Inside a plastic housing, this piece holds the computer and earths it. Datum: its underside on the cart's column axis, y to the rear.

- Fixing: M5 screws at (±90, −138) and (±90, 165). Worktop supports press on it there, in compression only. M8 heads stand up at (±33, ±10).
- Mini-ITX board centred at (−40, −25), underside at z 12.
- Two-slot graphics card: bracket face at y 62, centred on x −133, its tab at z 120.6.
- SFX supply, 0.9 kg: its inlet face looks right, centred at (166.5, −47, 36), with four 6-32 screws on 113 x 51.5 mm.
- Two 80 mm fans at x ±110, z 60, outlet faces at y 226.
- A 35 mm post at (0, 206) and a cable grommet for a 35 mm hole at (70, 70) must pass.
- Room: 500 x 430 mm. The housing's floor is flat only to x ±168, and rises by 16 mm beyond.
- 60 a year.

Board, card, supply and fans all need flat faces at right angles, and the whole must conduct to earth. One laser-cut and bent sheet of 1.52 mm DC01 gives that, zinc plated.

The floor is 330 mm wide. Two walls, 100 x 108 mm, bend up at the rear for the fans, each with a 76.4 mm bore and four holes for press nuts. A wall on the right takes the supply, with a 100 x 50 mm window for its inlet and exhaust.

The card's bracket stands within the floor's outline, so its wall is lanced out of the floor and folded up. Its top folds again into a seat for the tab, with two tapped M3 holes, and slots below take the bracket's tongues. The M3 holes start only 0.5 mm from the bend, which would pull them oval if they were cut in the flat sheet: they are left out of the laser's cut, and drilled 2.5 mm and tapped after bending. The model below shows the finished threads at their major diameter, 3 mm, so these two holes are deleted from the flat pattern that is unfolded from it. The rear edge is notched round the post. Holes of 5.4 mm take pressed standoffs for the board, and a 4 mm hole the earth stud.

The part in CadQuery (millimetres):

```python
"""Computer tray, drawn at its place in the cart: z counts from the ground, and the brief's datum, the tray's underside, lies at z 795.63."""

import cadquery as cq


def grid(us, vs):
    return [(u, v) for v in vs for u in us]


def both(size, middle=0):
    return middle - size, middle + size


def row(pitch, count, middle=0):
    return [middle + pitch * (k - (count - 1) / 2) for k in range(count)]


UP = (0, 0, 1)
RIGHT = (1, 0, 0)
BACK = (0, 1, 0)
CLEAR = {3: 3.4, 4: 4.5, 5: 5.5, 6: 6.6, 8: 9}  # clearance holes, ISO 273 medium
CLINCH = {3: (4.2, 6.3, 1.5), 4: (5.4, 7.9, 2), 5: (6.4, 8.7, 2), 6: (8.7, 11, 4)}  # press nuts: hole, body, height
THIN = 1.52
PLATE = 9.53
COLUMN_TOP = 783
PORTS = grid(both(33), both(10))
TUB_FLOOR = COLUMN_TOP + PLATE
TUB_WALL = 3.1
BEARER_Y = (-138, 165)
TRAY_Z, TRAY_HALF, TRAY_FRONT, TRAY_REAR, TRAY_SCREW_X = TUB_FLOOR + TUB_WALL, 165, -160, 226, 90
TRAY_TOP, TRAY_SCREWS, TRAY_EARTH = TRAY_Z + THIN, grid(both(TRAY_SCREW_X), BEARER_Y), (130, 64)
FLOOR_GROMMET = (70, 70)
FLOOR_HOLE = 35
PC_FANS, FAN_WALL = [(x, 856) for x in both(110)], (100, 108)
MAIN_BOARD_AT, STANDOFF_D, STANDOFF_H = (-40, -25), 5.4, 12  # heavy-wall standoffs: 10 mm2 of seat round each 4 mm hole of the board
MAIN_BOARD_Z = TRAY_Z + STANDOFF_H
ITX_HOLES = [(-78.65, 74.84), (78.83, 51.98), (-78.65, -80.1), (78.83, -80.1)]  # Mini-ITX, from the board's middle
PC_STANDOFFS = [(MAIN_BOARD_AT[0] + u, MAIN_BOARD_AT[1] + v) for u, v in ITX_HOLES]
CARD_X = -93
CARD_FACE = 87
CARD_TAB = 108.6
CARD_SLOTS = row(20.32, 2, CARD_X)
CARD_TONGUE = 10.2
CARD_SCREW_OUT = 5.08
CARD_WALL, CARD_WINDOW = (52, 13), (34, (22, 96))  # the tray's wall: width and seat; its window for the sockets
CARD_SCREWS = [(MAIN_BOARD_AT[0] + x, MAIN_BOARD_AT[1] + CARD_FACE + CARD_SCREW_OUT) for x in CARD_SLOTS]
PC_SUPPLY = (125, 63.5, 100)
PC_SUPPLY_HOLES = grid(both(56.5), both(25.75))
PC_SUPPLY_FOOT = 3
SUPPLY_WALL = (132, 73)
SUPPLY_WINDOW = (100, 50)
PC_SUPPLY_AT = (TRAY_HALF + THIN, -47, TRAY_TOP + PC_SUPPLY_FOOT + PC_SUPPLY[1] / 2)  # the middle of the supply's inlet face
PORT_CLEAR = 16
FAN_BORE = 76.4
FAN_HOLES = grid(both(35.75), both(35.75))


def block(xs, ys, zs):
    """A box between two x, two y and two z."""
    size = [abs(b - a) for a, b in (xs, ys, zs)]
    return cq.Workplane("XY", origin=(min(xs), min(ys), min(zs))).box(*size, centered=False)


def flange(edge, way, width, height, thickness):
    """A wall bent up from a floor. edge: the middle of the line on the floor's underside where the bend begins; way: outward."""
    plane = cq.Plane(origin=edge, xDir=way, normal=cq.Vector(way).cross(cq.Vector(UP)))
    return (
        cq.Workplane(plane)
        .moveTo(-1, 0)
        .lineTo(0, 0)
        .tangentArcPoint((2 * thickness, 2 * thickness))
        .lineTo(2 * thickness, height)
        .lineTo(thickness, height)
        .lineTo(thickness, 2 * thickness)
        .tangentArcPoint((-thickness, -thickness))
        .lineTo(-1, thickness)
        .close()
        .extrude(width / 2, both=True)
    )


rear, (wall_w, seat), (window_w, window_zs) = TRAY_REAR - THIN, CARD_WALL, CARD_WINDOW
card, face, top = MAIN_BOARD_AT[0] + CARD_X, MAIN_BOARD_AT[1] + CARD_FACE, MAIN_BOARD_Z + CARD_TAB
side, y, z = PC_SUPPLY_AT

tray = (
    cq.Workplane("XY", origin=(0, 0, TRAY_Z))
    .polyline([
        (TRAY_HALF, TRAY_FRONT), (TRAY_HALF, rear), (26, rear), (26, 182),
        (-26, 182), (-26, rear), (-TRAY_HALF, rear), (-TRAY_HALF, TRAY_FRONT),
    ])
    .close()
    .extrude(THIN)
)
tray = tray.edges("|Z").edges("<Y").fillet(8)
tray = tray.edges("|Z").edges(cq.selectors.BoxSelector((-27, 181, TRAY_Z - 1), (27, 183, TRAY_TOP + 1))).fillet(12)
tray = tray.edges("|Z").edges(cq.selectors.BoxSelector((-27, rear - 1, TRAY_Z - 1), (27, rear + 1, TRAY_TOP + 1))).fillet(4)
tray = tray.cut(block((-TRAY_HALF, card + wall_w / 2 + 2), (face - THIN, face + top - TRAY_Z + seat), (TRAY_Z, TRAY_TOP)))

# the card's wall is lanced from the floor, and its top is the seat of the bracket's tab
card_wall = (
    cq.Workplane("YZ", origin=(card, 0, 0))
    .moveTo(face - 2 * THIN, TRAY_Z)
    .lineTo(face - THIN, TRAY_Z)
    .tangentArcPoint((2 * THIN, 2 * THIN))
    .lineTo(face + THIN, top - 2 * THIN)
    .tangentArcPoint((THIN, THIN))
    .lineTo(face + seat, top - THIN)
    .lineTo(face + seat, top)
    .lineTo(face + 2 * THIN, top)
    .tangentArcPoint((-2 * THIN, -2 * THIN))
    .lineTo(face, TRAY_Z + 2 * THIN)
    .tangentArcPoint((-THIN, -THIN))
    .lineTo(face - 2 * THIN, TRAY_TOP)
    .close()
    .extrude(wall_w / 2, both=True)
)
card_window = (
    cq.Workplane("XZ", origin=(card, face, MAIN_BOARD_Z + sum(window_zs) / 2))
    .rect(window_w, window_zs[1] - window_zs[0])
    .extrude(-THIN)
    .edges("|Y")
    .fillet(3)
)
tray = tray.union(card_wall).cut(card_window)
for x in CARD_SLOTS:  # slots for the bracket's tongues
    tray = tray.cut(block(both(CARD_TONGUE / 2 + 0.3, MAIN_BOARD_AT[0] + x), both(THIN + 0.5, face), (TRAY_Z, TRAY_Z + 3 * THIN)))
# M3 threads at their major diameter: not lasered, but drilled 2.5 and tapped after bending
tray = tray.cut(cq.Workplane("XY", origin=(0, 0, top)).pushPoints(CARD_SCREWS).circle(3 / 2).extrude(-THIN))

supply = cq.Workplane("YZ", origin=(side, y, z))
tray = (
    tray.union(flange((TRAY_HALF, y, TRAY_Z), RIGHT, *SUPPLY_WALL, THIN))
    .cut(supply.rect(*SUPPLY_WINDOW).extrude(THIN).edges("|X").fillet(4))
    .cut(supply.pushPoints(PC_SUPPLY_HOLES).circle(4 / 2).extrude(THIN))
)

for x, z in PC_FANS:
    fan = cq.Workplane("XZ", origin=(x, TRAY_REAR, z))
    tray = (
        tray.union(flange((x, rear, TRAY_Z), BACK, *FAN_WALL, THIN))
        .cut(fan.circle(FAN_BORE / 2).extrude(-THIN))
        .cut(fan.pushPoints(FAN_HOLES).circle(CLINCH[4][0] / 2).extrude(-THIN))
    )

for spots, d in (
    (PORTS, PORT_CLEAR),
    (TRAY_SCREWS, CLEAR[5]),
    ([FLOOR_GROMMET], FLOOR_HOLE),
    (PC_STANDOFFS, STANDOFF_D),
    ([TRAY_EARTH], 4),
):
    tray = tray.cut(cq.Workplane("XY", origin=(0, 0, TRAY_Z)).pushPoints(spots).circle(d / 2).extrude(THIN))

result = tray
```
